An outrunner motor's bell turns at up to 3200 rpm on this shaft, which holds up to 310 N of propeller thrust along its axis but no drive torque, since the propeller is bolted to the bell itself. With heights from the arm's axis, two bearings of 15 mm bore sit at 46 to 55 and 78 to 87 mm with a spacer between their inner rings, the bell's 16 mm bore runs from 87 to 102 mm, and the propeller's hub stands on the bell and is to be centred by its 20 mm bore. An M6 screw with a washer closes the stack from below; the bell's magnets snatch at the stator over the last 22 mm as it is lowered, the motor is open to rain, and 1200 are needed a year.

One turned piece of 303 stainless does the whole job: it cuts cleanly and does not rust in an open motor.

The head rests on the bell and is the propeller's spigot, 19.96 mm across and 2.5 mm high. Below it a 16.035 mm seat is pressed into the bell, and a 15.005 mm shank fits both bearings tightly. The foot ends at 46.4 mm, 0.4 mm short of the washer. The M6 screw therefore clamps bell, inner rings and spacer together, and does not bottom on the shaft.

The shank's length also guides assembly. It enters the upper bearing about 40 mm before the bell is home, so the bell is centred when the magnets start to pull. A 10 mm bore, 34 mm deep from the top, takes out mass and leaves a 2.5 mm wall at the bearing. It stops 8 mm above the screw's drilled hole.

The model, in build123d:

```python
"""Motor shaft."""

from build123d import *

CENTRED_DOWN = (Align.CENTER, Align.CENTER, Align.MAX)
CUT = Mode.SUBTRACT
DOWN = Rot(180, 0, 0)
PITCH = {3: 0.5, 4: 0.7, 5: 0.8, 6: 1, 8: 1.25, 16: 1}  # coarse, but for M16 x 1
SHAFT_D = 15
BEARING_W = 9
BEARING_Z = (46, 78)
SHAFT_PRESS = 0.005
SHAFT_SEAT_D = 16
BELL_PRESS = 0.035
SHAFT_HOLLOW = (10, 34)
SHAFT_THREAD = 12
SHAFT_FOOT = BEARING_Z[0] + 0.4  # short of the washer, so that its screw clamps the bell, both inner rings and their spacer
CAP_TOP = 102
SPIGOT_D = 20
SPIGOT_H = 2.5


def lift(z):
    return Pos(0, 0, z)


def hole(d, depth):
    """A hole down from each current location."""
    Cylinder(d / 2, depth, align=CENTRED_DOWN, mode=CUT)


def tapped(size, depth):
    """A blind thread, drilled four pitches deeper."""
    hole(size, depth)
    hole(size - PITCH[size], depth + 4 * PITCH[size])


def turned(profile, mode=Mode.ADD):
    """Revolves a list of (radius, z) about z."""
    with BuildSketch(Plane.XZ) as section:
        Polygon(*profile, align=None)
    revolve(section.sketch, Axis.Z, mode=mode)


def shaft_profile():
    """The shaft is pressed into the bell, and guides it for about 18 mm before the magnets reach the stator; its head centres the propeller."""
    r, seat, head = (SHAFT_D + SHAFT_PRESS) / 2, (SHAFT_SEAT_D + BELL_PRESS) / 2, SPIGOT_D / 2 - 0.02
    neck, top = BEARING_Z[1] + BEARING_W + 0.2, CAP_TOP + SPIGOT_H
    shank = [(0, SHAFT_FOOT), (r - 0.4, SHAFT_FOOT), (r, SHAFT_FOOT + 1), (r, neck), (seat - 0.3, neck), (seat, neck + 1), (seat, CAP_TOP)]
    return shank + [(head, CAP_TOP), (head, top - 0.4), (head - 0.4, top), (0, top)]


with BuildPart() as shaft:
    turned(shaft_profile())
    with Locations(lift(SHAFT_FOOT) * DOWN):
        tapped(6, SHAFT_THREAD)
    with Locations(lift(CAP_TOP + SPIGOT_H)):
        hole(*SHAFT_HOLLOW)

result = shaft.part
```
